The pickup opening in our kiosk door needs a surround that hides the cut sheet and holds the parts behind it. Datum: the centre of the opening, seen from the front.

The door is 1.5 mm steel, cut out 232 x 152 mm. M4 screws come through it from behind and reach 4 to 4.5 mm beyond its front face. They sit at:
- x ±140, z 75 and 95: blocks that carry the flap's hinge pins
- x ±140, z -90: free, for the surround alone
- x 138, z -44 and -66: a safety switch
- x ±22, z -95: the flap's lock

A patient may push the locked flap inward with 150 N. Hands pass through all day, so nothing may scratch. The next device on the door begins 150 mm above the datum. 40 a year.

The surround is also the nut plate for the parts behind it, so it needs depth for blind threads. I rout it from 10 mm 6061 plate. At 40 a year, a casting would need tooling that this shape does not repay.

The ten M4 threads are 5.5 mm deep, and their drill goes to 7.6. That takes the longest screw and leaves 2.4 mm of metal, so the front stays plain. Even if one thread took the whole 150 N, it would see about 4 MPa over 4.5 mm of engagement.

The window is 230 x 150 mm, 1 mm inside the door's edge all round, which covers the cut sheet. Outside it measures 300 x 215 mm, enough to surround every screw. Corners are 16 mm outside and 8 mm inside, so a cutter can run round them. All front edges have a 0.5 mm chamfer for the hands. The window's back edge stands 1 mm proud of the door's edge, where left square it could scratch a hand on its way out, so it has the same 0.5 mm chamfer all round. It is powder coated.

The model, in CadQuery:

```python
"""Bezel."""

import cadquery as cq


def grid(xs, ys):
    return [(x, y) for x in xs for y in ys]


def about(centre, across, high):
    """The corners of a rectangular hole pattern."""
    return grid(sorted({centre[0] - across / 2, centre[0] + across / 2}), sorted({centre[1] - high / 2, centre[1] + high / 2}))


PITCH = {3: 0.5, 4: 0.7, 5: 0.8, 6: 1, 8: 1.25, 10: 1.5, 16: 2}
HATCH_Z, BEZEL_SIZE, BEZEL_T, HATCH_SIZE = 900, (300, 215), 10, (230, 150)
BEZEL_BREAK = 0.5  # on the bezel's front edges and its window's back edge, which the customer's hand passes
HATCH_SWITCH_SPAN = 22
BEZEL_HOLES, FLAP_SWITCH = grid((-140, 140), (-90, 75, 95)), (138, -55)
FLAP_SWITCH_HOLES = about(FLAP_SWITCH, 0, HATCH_SWITCH_SPAN)
FLAP_LOCK_Z = 812
FLAP_LOCK_FIX = about((0, -7), 44, 0)
FLAP_LOCK_HOLES = [(x, FLAP_LOCK_Z - HATCH_Z + z) for x, z in FLAP_LOCK_FIX]


def blind_thread(d, depth, points):
    """A tapped hole, drilled three pitches deeper than its thread."""
    holes = cq.Workplane("XZ").pushPoints(points)
    thread = holes.circle(d / 2).extrude(depth)
    core = holes.circle(round(d - PITCH[d], 1) / 2).extrude(depth + 3 * PITCH[d])
    return thread.union(core)


window = cq.Workplane("XZ").rect(*HATCH_SIZE).extrude(BEZEL_T).edges("|Y").fillet(8)

bezel = (
    cq.Workplane("XZ")
    .rect(*BEZEL_SIZE)
    .extrude(BEZEL_T)
    .edges("|Y")
    .fillet(16)
    .cut(window)
)
bezel = bezel.faces("<Y").edges().chamfer(BEZEL_BREAK)
bezel = bezel.faces(">Y").wires(cq.selectors.LengthNthSelector(0)).edges().chamfer(BEZEL_BREAK)  # the window's back edge
bezel = bezel.cut(blind_thread(4, 5.5, BEZEL_HOLES + FLAP_SWITCH_HOLES + FLAP_LOCK_HOLES))

result = bezel
```
